- Seals a handle's dish, and the cap behind it, to a painted cabinet door: IP65 in rain, -30 to 70 °C.
- Datum: centre of the seat.
- Seats: square grooves 1.4 deep. Outside 50.3; inside 43.7 in the dish, open to a 44 mm square space in the cap.
- Door: presses flat on the seat's edges; openings 37.5 x 37.5 and 37.5 x 43, which the seal must not overhang.
- It has to stay in place while the handle is fitted, with the door upright.
- Three in each handle: 150,000 a year.

Closed-cell foam seals against paint with little force, which suits plastic parts held by small screws. At 2 thick in a 1.4 groove it is squeezed by 0.6, or 30%: enough to seal, and short of crushing the cells.

One frame serves all three seats. It is 50 square outside and 44 inside, so it drops into the groove with 0.15 of play a side. Along the 43 mm opening it still lies 0.5 inside the edge of the sheet.

The web is 3 wide, and the corners are rounded, 2.5 outside and 1.5 inside. It is cut from self-adhesive sheet on a steel-rule die, one a stroke, and the adhesive holds it on an upright door.

CAD program (OpenSCAD, mm):

```openscad
// Gasket.

$fn = 96;

GASKET = 50;
GASKET_WEB = 3;
GASKET_R = 2.5;
GASKET_INNER_R = 1.5;
GASKET_T = 2;

eps = 0.01;

inner = GASKET - 2 * GASKET_WEB;

module rounded_square(size, r) {
    offset(r = r)
        square(size - 2 * r, center = true);
}

difference() {
    linear_extrude(height = GASKET_T)
        rounded_square(GASKET, GASKET_R);

    // opening
    translate([0, 0, -eps])
        linear_extrude(height = GASKET_T + 2 * eps)
            rounded_square(inner, GASKET_INNER_R);
}
```
